A service opening in a robot's elbow needs a lid that comes off for work on two motors and keeps coolant mist out the rest of the time. The housing's flat rim is a long round-ended shape, 62.3 mm in radius about two centres 144 mm apart, with a sealing band 12 mm wide under a 0.5 mm gasket, which is squeezed to 0.4 mm. Its six M4 threads lie 56.3 mm out: one beyond each centre on the long axis, and two along each side, 36 and 126 mm from the front centre. The rim's lower edge has a notch for a lever, 15 mm wide and 4 mm deep, 55 mm from the front centre. The lid moves with the arm and is seen and touched; 500 a year.

The lid should press evenly on its gasket, have no sharp edges, and not load the arm more than it must. It is milled from 6061-T6 plate, tumbled and painted.

It is 11 mm thick at the rim, with a 5 mm radius round the outer edge. Inside, a pocket 8 mm deep leaves a skin of 3 mm and removes about 170 cm³, or 460 g, roughly half of the solid plate. The remaining rim is 14 mm wide, so it backs the full 12 mm of the sealing band.

The six screw heads sit in pockets 9 mm wide and 5.5 mm deep that open to the edge. The heads, 4 mm high, stay below the surface, and coolant can run out. The lower edge repeats the housing's notch, so a stuck gasket can be levered loose.

CAD program (build123d, mm):

```python
"""Elbow cover. z = 0 lies on the gasket, and z points outward; x runs rearward, with the front centre at x = -36, and y points down, to the lever's notch."""

import math
from collections import namedtuple
from build123d import *

DRAFT = 1.2
Metric = namedtuple("Metric", "pitch clear head key")
METRIC = {3: Metric(0.5, 3.4, 5.5, 2.5), 4: Metric(0.7, 4.5, 7, 3), 5: Metric(0.8, 5.5, 8.5, 4), 6: Metric(1, 6.6, 10, 5), 8: Metric(1.25, 9, 13, 6), 10: Metric(1.5, 11, 16, 8), 12: Metric(1.75, 13.5, 18, 10)}
CASE_R = 64
CASE_FRONT = -36
CASE_REAR = 108
CASE_FAR = 82
CASE_COVER_T, CASE_COVER_EDGE, CASE_COVER_SKIN, CASE_NOTCH, CASE_NOTCH_H, CASE_RIM = 11, 5, 3, 9, 5.5, 12
CASE_SCREW_X = (0, 90)  # along each side, with one more at each end
PRY_X = 19
PRY_W = 15
PRY_DEEP = 4
HIGH = (Align.CENTER, Align.CENTER, Align.MAX)


def sin(a):
    return math.sin(math.radians(a))


def cos(a):
    return math.cos(math.radians(a))


def tan(a):
    return math.tan(math.radians(a))


def level(z):
    return Plane.XY.offset(z)


def rounded(w, h, r, x=0, y=0):
    with BuildSketch() as outline:
        with Locations((x, y)):
            RectangleRounded(w, h, r)
    return outline.sketch


def belted(circles):
    """The outline that a band takes round circles (x, y, radius), given anticlockwise."""
    pairs = list(zip(circles, circles[1:] + circles[:1]))
    ways = [math.degrees(math.atan2(b[1] - a[1], b[0] - a[0]) - math.acos((a[2] - b[2]) / math.dist(a[:2], b[:2]))) for a, b in pairs]
    touch = lambda c, way: (c[0] + c[2] * cos(way), c[1] + c[2] * sin(way))
    with BuildSketch() as outline:
        with BuildLine():
            for (a, b), way, then in zip(pairs, ways, ways[1:] + ways[:1]):
                Line(touch(a, way), touch(b, way))
                ThreePointArc(touch(b, way), touch(b, way + (then - way) % 360 / 2), touch(b, then))
        make_face()
    return outline.sketch


def prism(plane, outline, low, high):
    with BuildPart() as solid:
        extrude(plane.offset(low) * outline, high - low, dir=plane.z_dir)
    return solid.part


Holes = namedtuple("Holes", "at points d depth pitch through reamed", defaults=(0, True, False))


def tap_drill(holes):
    return round(holes.d - holes.pitch + 0.01, 1)


def cut_holes(*patterns):
    for holes in patterns:
        with Locations(holes.at), Locations(*holes.points):
            Cylinder(holes.d / 2, holes.depth, align=HIGH, mode=Mode.SUBTRACT)
            if holes.pitch and not holes.through:
                Cylinder(tap_drill(holes) / 2, holes.depth + 3 * holes.pitch, align=HIGH, mode=Mode.SUBTRACT)


CASE_FACE_R = CASE_R - CASE_FAR * tan(DRAFT)
CASE_SCREW_R = CASE_FACE_R - CASE_RIM / 2
CASE_SCREWS = [(CASE_FRONT - CASE_SCREW_R, 0), (CASE_REAR + CASE_SCREW_R, 0)] + [(x, s * CASE_SCREW_R) for x in CASE_SCREW_X for s in (-1, 1)]


def case_outline(r, front=CASE_FRONT):
    return belted([(front, 0, r), (CASE_REAR, 0, r)])


def pry_notch():
    return rounded(PRY_W, 3 * PRY_DEEP, 3.5, PRY_X, CASE_FACE_R + PRY_DEEP / 2)


CASE_COVER_HOLES = Holes(level(CASE_COVER_T), CASE_SCREWS, METRIC[4].clear, CASE_COVER_T)


def case_notches():
    """Open pockets for the screws' heads in the elbow cover's rim."""
    with BuildSketch() as notches:
        for x, y in CASE_SCREWS:
            way = math.copysign(90, y) if y else 0 if x > 0 else 180
            with Locations(Location((x + 5 * cos(way), y + 5 * sin(way), 0), way)):
                SlotCenterToCenter(10, CASE_NOTCH)
    return notches.sketch


def case_cover_room():
    return case_outline(CASE_FACE_R - CASE_RIM - 2)


with BuildPart() as cover:
    extrude(case_outline(CASE_FACE_R), CASE_COVER_T, dir=(0, 0, 1))
    fillet(cover.edges().group_by(Axis.Z)[-1], CASE_COVER_EDGE)
    extrude(case_cover_room(), CASE_COVER_T - CASE_COVER_SKIN, dir=(0, 0, 1), mode=Mode.SUBTRACT)
    add(prism(Plane.XY, case_notches(), CASE_COVER_T - CASE_NOTCH_H, CASE_COVER_T), mode=Mode.SUBTRACT)
    extrude(pry_notch(), CASE_COVER_T, dir=(0, 0, 1), mode=Mode.SUBTRACT)
    cut_holes(CASE_COVER_HOLES)

result = cover.part
```
